- One of three equal gears between the sun and the fixed ring of a rover's reducer.
- Datum: the reducer's axis. The sun has 20 teeth of module 1, the ring 100 teeth and a width of 10 mm. Pressure angle is 20°.
- The gear turns on a pin 30 mm from the axis, through a drawn-cup needle bearing of 10 x 14 x 12 mm.
- Between carrier and pin head there are 12.9 mm, of which a chamfer at the head's root takes 0.5 mm from the bearing.
- Peak torque on the sun is 15 N m, shared by three, at up to 3,000 rpm and in both directions.
- Packed in grease and closed.
- Twelve a year.

The ring must equal the sun plus two planets, so 40 teeth fit: 20 + 2 x 40 = 100. Their pitch radius of 20 mm plus the sun's 10 mm gives the 30 mm centre distance.

Each mesh carries 15 N m / 10 mm / 3 = 500 N. On the ring's 10 mm width, with a form factor of 0.39, the tooth root sees 500 / (10 x 1 x 0.39) = 128 MPa. Every tooth is bent both ways in each turn, once by the sun and once by the ring. That is why I choose 16MnCr5, case-hardened: a hard flank over a tough core.

The gear is 12 mm wide. It covers the ring with a little over, holds the full needle bearing and keeps 0.4 mm of end room. Teeth are thinned by 0.1 mm for backlash.

The blank is turned and the teeth are hobbed before hardening. The bore is ground afterwards to 13.975 mm, because a thin drawn cup takes its roundness from its seat.

The part in FreeCAD (millimetres):

```python
"""Planet, about its own axis, which lies 30 mm from the reducer's; z = 0 is the face toward the carrier."""

import math
import FreeCAD as App
import Part
from FreeCAD import Vector

NEEDLES = (10, 14, 12)  # HK1012
PLANET_BORE = NEEDLES[1] - 0.025
EDGE = 0.5  # lead-in on turned pieces
MODULE = 1
PLANET_TEETH = 40
BACKLASH = 0.1
TEETH_W = 12


def sin(degrees):
    return math.sin(math.radians(degrees))


def cos(degrees):
    return math.cos(math.radians(degrees))


def seat_hole(shape, d, depth, z):
    """With a lead-in, for what is pushed or pressed into it."""
    bore = Part.makeCylinder(d / 2, depth, Vector(0, 0, z - depth))
    lead_in = Part.makeCone(d / 2 - EDGE, d / 2 + EDGE, 2 * EDGE, Vector(0, 0, z - 2 * EDGE))
    return shape.cut(bore).cut(lead_in)


def half_tooth(module, teeth, radius, thick):
    """Half the angle that an involute tooth takes at a radius, when it is so thick on the pitch circle."""
    pitch, involute = module * teeth / 2, lambda angle: math.tan(angle) - angle
    return math.degrees(thick / (2 * pitch) + involute(math.radians(20)) - involute(math.acos(min(pitch * cos(20) / radius, 1))))


def gear_section(teeth, z, tip=1.0, root=1.25, backlash=BACKLASH):
    """Involute spur teeth, the first along x."""
    pitch = MODULE * teeth / 2
    low, high = pitch - root * MODULE, pitch + tip * MODULE
    start = max(low, pitch * cos(20))
    flank = [(r, half_tooth(MODULE, teeth, r, math.pi * MODULE / 2 - backlash)) for r in (start, (start + high) / 2, high)]
    at = lambda r, angle: Vector(r * cos(angle), r * sin(angle), z)
    edges, step = [], 360 / teeth
    for turn in (k * step for k in range(teeth)):
        foot, top = flank[0][1], flank[2][1]
        if start > low:
            edges.append(Part.LineSegment(at(low, turn - foot), at(start, turn - foot)).toShape())
        edges.append(Part.Arc(*[at(r, turn - a) for r, a in flank]).toShape())
        edges.append(Part.Arc(at(high, turn - top), at(high, turn), at(high, turn + top)).toShape())
        edges.append(Part.Arc(*[at(r, turn + a) for r, a in reversed(flank)]).toShape())
        if start > low:
            edges.append(Part.LineSegment(at(start, turn + foot), at(low, turn + foot)).toShape())
        edges.append(Part.Arc(at(low, turn + foot), at(low, turn + step / 2), at(low, turn + step - foot)).toShape())
    return Part.Face(Part.Wire(edges))


planet = gear_section(PLANET_TEETH, 0).extrude(Vector(0, 0, TEETH_W))
planet = seat_hole(planet, PLANET_BORE, TEETH_W, TEETH_W)

result = planet
Part.show(result)
```
